Inside a 12 kV vacuum interrupter, metal vapour from the arc must be kept off the bellows at the lower end and off the end cap at the upper one. One design serves both places, 18,000 a year: it is brazed to a copper stem of 28 mm diameter that carries 1250 A at 50 Hz, directly under a shoulder. At the lower end, the bellows, 36 in bore and 50 outside, hangs from its underside and is sealed to it, with air inside; there it moves 10 with the stem, 10,000 times. At the upper end, vapour rises through an opening of 58 in another shield, 32 below the shoulder, from which 10 of vacuum gap must be kept, and a getter ring of 42 by 50 lies on top.

Both places want a hood that is open at the bottom. I draw it as a cup from 1 mm stainless 304L, which is non-magnetic and so stays cool round a stem with alternating current. At 57 outside it covers the opening of 58 to within 0.5 a side, and its bore of 55 clears the bellows by 2.5. It is 20 long: it hides the bellows' upper folds, and at the other end it leaves 12 to the opening. The top is flat out to 51, so the getter ring of 50 lies flat on it. At the bellows the top is part of the vacuum wall, but the air presses on the ring between stem and bellows with only 0.1 MPa x 402 mm2 = 40 N. The hole of 28.06 leaves 0.03 a side for the braze. Blanking, drawing and piercing suit 18,000 a year; tumbling then rounds the rim, since a sharp edge emits electrons in a strong field.

The model, in FreeCAD:

```python
"""End shield. A hood that hangs from z = 0: one over the bellows, one under the upper cap."""

import FreeCAD as App
import Part
from FreeCAD import Vector

STEM_D = 28
SCREEN_T = 1
HOOD_D = 57
HOOD_L = 20
HOOD_BEND = 2
BRAZE_GAP = 0.03


def rounded_plug(radius, top, bend):
    """A cylinder from the hood's rim up to z = top, with its top edge rounded."""
    plug = Part.makeCylinder(radius, top + HOOD_L, Vector(0, 0, -HOOD_L))
    rim = [e for e in plug.Edges if e.BoundBox.ZMin > -HOOD_L / 2]
    return plug.makeFillet(bend, rim)


outside = rounded_plug(HOOD_D / 2, 0, HOOD_BEND + SCREEN_T)
inside = rounded_plug(HOOD_D / 2 - SCREEN_T, -SCREEN_T, HOOD_BEND)
bore = Part.makeCylinder(STEM_D / 2 + BRAZE_GAP, HOOD_L, Vector(0, 0, -HOOD_L))
shield = outside.cut(inside).cut(bore)

result = shield.removeSplitter()
Part.show(result)
```
